A robot's spring balancer has a rod that slides in and out through its front plate with every move of the shoulder. Design the bearing that guides it.

- Datum: the plate's outer face where the part seats, which is the floor of a recess 230 mm wide and 3 mm deep. The plate has a 70 mm bore, 19 mm long, and six M8 threads on an 88 mm circle.
- Rod: 50.8 mm, hard-chromed, stroke about 230 mm.
- Side load about 1 kN, from springs that push slightly askew and from the balancer's weight.
- Outside, the rod's eye comes to 27 mm from the datum. Its end there is 44.45 × 56 mm, centred on the rod. At assembly, until the eye is pinned to the arm, it rests on the part with the springs' preload of 7.9 kN. Inside, the piston comes to 216 mm, and a spring with a 144 mm bore surrounds the part.
- A bought wiper, 50.8 × 63.5 × 6.35 mm, must keep grinding dust out.
- Regreasing from outside, without dismantling.
- 200 needed yearly.

Slow strokes, grease and dust suit a plain bearing, and phosphor bronze runs well on hard chrome. It is turned from bar, with bore, outer seat and the flange's inner face cut in one chucking so that the rod stands square to the plate.

There is little room outside and plenty inside, so the barrel reaches 103 mm inward. With the flange, and less the groove and the chamfers, this gives 113 mm of running surface, 2.2 times the rod's diameter, which resists tilting. The mean pressure is 1,000 N / (50.8 × 113) = 0.17 MPa. The ends of the bore take more, because the springs push at the piston. With the rod in, that stands 216 + 230 = 446 mm from the datum, about 400 mm from the bore's middle. If the whole load acted there, the ends would see 0.17 + 6 × 1,000 × 400 / (50.8 × 113²) = 3.9 MPa, which greased phosphor bronze still bears. The bore has 0.1 mm of clearance.

The flange is 104 mm across and 23 mm thick, which leaves 4 mm to the eye. It holds everything else: the wiper's pocket, 7 mm deep, and just behind it a grease groove 4 mm wide. An M6 hole from the rim, between two of the six screws, feeds the groove through a nipple. The rod draws grease inward from there. The wiper's lip points outward, against the dust, and lets surplus grease out, so pumping stops when grease shows at the rod.

The screws' heads stand 8 mm proud of the flange. They begin 37.5 mm from the axis and the eye's corners reach 35.7 mm, so the eye passes inside them.

At assembly the eye doesn't rest on the bare flange. Only the eye's four corners reach past the mouth of the wiper's pocket, about 40 mm² in all, and 7.9 kN on them is 200 MPa, which dents the bronze. So two half rings of C45 steel, 52 mm inside, 73 mm outside and 4 mm thick, lie between eye and flange, round the rod and inside the screws' heads. Even if the corners alone press on them, the steel spreads each corner's load over about 14 × 3.7 mm of bronze. That makes 7,900 / (4 × 14 × 3.7), or about 40 MPa, which phosphor bronze bears. The half rings go in before the press lets the springs go. They come out, with the drives off, once the shoulder has drawn the pinned eye clear, and go back in before the eye is ever unpinned.

CAD program (build123d, mm):

```python
"""Rod guide. z = 0 is its inner end and +z points outward; the brief's datum, on which the flange seats, is at z = 103."""

import math
from typing import NamedTuple
from build123d import *

PILOT_PLAY = 0.04  # comes off each spigot
PITCH = {3: 0.5, 4: 0.7, 5: 0.8, 6: 1, 8: 1.25, 10: 1.5, 12: 1.75, 16: 2, 20: 2.5, 24: 3}
TAP_DRILL = {3: 2.5, 4: 3.3, 5: 4.2, 6: 5, 8: 6.8, 10: 8.5, 12: 10.2, 16: 14, 20: 17.5, 24: 21}
CLEAR = {3: 3.4, 4: 4.5, 5: 5.5, 6: 6.6, 8: 9, 10: 11, 12: 13.5, 16: 17.5, 20: 22}
WAYS = {"+X": (1, 0, 0), "-X": (-1, 0, 0), "+Y": (0, 1, 0), "-Y": (0, -1, 0), "+Z": (0, 0, 1), "-Z": (0, 0, -1)}
CUT = Mode.SUBTRACT


def facing(way, x=0, y=0, z=0):
    """The plane through a point that looks along an axis."""
    return Plane((x, y, z), x_dir=(0, 1, 0) if way[1] == "X" else (1, 0, 0), z_dir=WAYS[way])


def polar(radius, angle):
    return radius * math.cos(math.radians(angle)), radius * math.sin(math.radians(angle))


def around(count, circle, start=0, group=1, step=0):
    """Places at even steps round a circle; with a group, so many stand about each, step degrees apart."""
    return [polar(circle / 2, start + k * 360 / count + (n - (group - 1) / 2) * step) for k in range(count) for n in range(group)]


def outline(points, plane=Plane.XY):
    """A sketch through the points (x, y) or (x, y, corner radius)."""
    area = sum(a[0] * b[1] - a[1] * b[0] for a, b in zip(points, points[1:] + points[:1]))
    with BuildSketch(plane) as sketch:
        Polygon(*[p[:2] for p in (points if area > 0 else points[::-1])], align=None)
        for x, y, *radius in points:
            if radius:
                fillet(sketch.vertices().sort_by_distance((x, y, 0))[0], radius[0])
    return sketch.sketch


def disc(d, plane):
    with BuildSketch(plane) as sketch:
        Circle(d / 2)
    return sketch.sketch


def turned(profile, plane=Plane.XY, mode=Mode.ADD):
    """Revolves the outline (diameter, height) or (diameter, height, corner radius) about the plane's normal."""
    section = Plane(plane.origin, x_dir=plane.x_dir, z_dir=-plane.y_dir)
    revolve(outline([(d / 2, *rest) for d, *rest in profile], section), Axis(plane.origin, plane.z_dir), mode=mode)


def spun(profile, plane, spots=((0, 0),)):
    """The room that a turning tool of this outline takes at each spot."""
    with BuildPart() as room:
        turned(profile)
    return [room.part.moved(plane.location * Pos(*spot)) for spot in spots]


class Holes(NamedTuple):
    """Drilled holes; "tap": d is the thread, with three pitches of tap drill below it; "ream": H7; sink: a counterbore (d, depth).
    fine: a pitch other than the coarse one; through: how deep the tap drill goes, if further."""
    name: str
    plane: Plane
    spots: list
    d: float
    depth: float
    kind: str = "drill"
    sink: tuple = ()
    fine: float = 0
    through: float = 0

    @property
    def drilled(self):
        return self.through or self.depth + (3 * PITCH[self.d] if self.kind == "tap" else 0)

    @property
    def drill(self):
        if self.kind == "tap":
            return self.d - self.fine if self.fine else TAP_DRILL[self.d]
        return self.d - (0.2 if self.d < 13 else 0.5) * (self.kind == "ream")

    def rooms(self):
        pilot = [(self.drill, -self.drilled), (self.drill, -self.depth)] if self.kind == "tap" else []
        mouth = [(self.d, -self.sink[1]), (self.sink[0], -self.sink[1]), (self.sink[0], 0.5)] if self.sink else [(self.d, 0.5)]
        point = 0.3 * self.drill if self.through else 0
        return spun([(0, -self.drilled - point), *pilot, (self.d, -self.depth), *mouth, (0, 0.5)], self.plane, self.spots)


class Groove(NamedTuple):
    """In a bore, for grease or a circlip; d: its floor."""
    d: float
    z: float
    width: float
    plane: Plane = Plane.XY

    def rooms(self):
        return spun([(0, self.z), (self.d, self.z), (self.d, self.z + self.width), (0, self.z + self.width)], self.plane)


def cut(*features):
    """Takes faces and bores away first, then holes."""
    for holes in (False, True):
        if rooms := [room for feature in features if isinstance(feature, Holes) == holes for room in feature.rooms()]:
            add(rooms, mode=CUT)


class Turning(NamedTuple):
    """A round piece from z = 0 up: its outside and its bore as steps (diameter, length), with a chamfer on every edge that stands out, but for teeth."""
    outside: list
    bore: list = []
    edge: float = 1
    teeth: "Gear" = None

    @property
    def length(self):
        return sum(length for _, length in self.outside)

    def contour(self, inside=False):
        steps, z, points = self.bore if inside else self.outside, 0, []
        sign = -1 if inside else 1
        for k, (d, length) in enumerate(steps):
            free = [(not 0 <= n < len(steps) or sign * (d - steps[n][0]) > 2 * self.edge) and not (self.teeth and d == self.teeth.tip) for n in (k - 1, k + 1)]
            broken = d - 2 * sign * self.edge
            points += [(broken, z), (d, z + self.edge)] if free[0] else [(d, z)]
            z += length
            points += [(d, z - self.edge), (broken, z)] if free[1] else [(d, z)]
        return points


def round_piece(turning, *features):
    teeth = turning.teeth
    outside = [(teeth.rim if teeth and d == teeth.tip else d, z) for d, z in turning.contour()]
    with BuildPart() as piece:
        turned(outside + (turning.contour(True) or [(0, 0), (0, turning.length)])[::-1])
        cut(*features)
        if teeth:
            extrude(teeth.sketch() - disc(teeth.rim, Plane.XY.offset(teeth.z0)), teeth.z1 - teeth.z0, dir=(0, 0, 1))
    return piece.part


def flange_holes(turning, spots, size):
    """Through the flange that ends a turned piece."""
    return Holes("flange screws", Plane.XY.offset(turning.length), spots, CLEAR[size], turning.outside[-1][1] + 1)


GUIDE_SEAT = 70
GUIDE_SPOTS = around(6, 88)
ROD_D = 50.8
WIPER = (ROD_D, 63.5, 6.35)
GUIDE = Turning([(GUIDE_SEAT - PILOT_PLAY, 103), (104, 23)], [(ROD_D + 0.1, 119), (WIPER[1], 7)])  # until the rod's eye is pinned, it rests on this flange through two steel half rings
GUIDE_HOLES = flange_holes(GUIDE, GUIDE_SPOTS, 8)
GUIDE_GROOVE = Groove(55, 111, 4)  # the rod draws grease from it along the guide
NIPPLE_HOLE = Holes("grease nipple", facing("+Y", 0, GUIDE.outside[1][0] / 2, GUIDE_GROOVE.z + GUIDE_GROOVE.width / 2), [(0, 0)], 6, 8, "tap", through=27)


def point(place):
    return [round(v, 3) for v in place.position]


result = round_piece(GUIDE, GUIDE_GROOVE, GUIDE_HOLES, NIPPLE_HOLE)
```
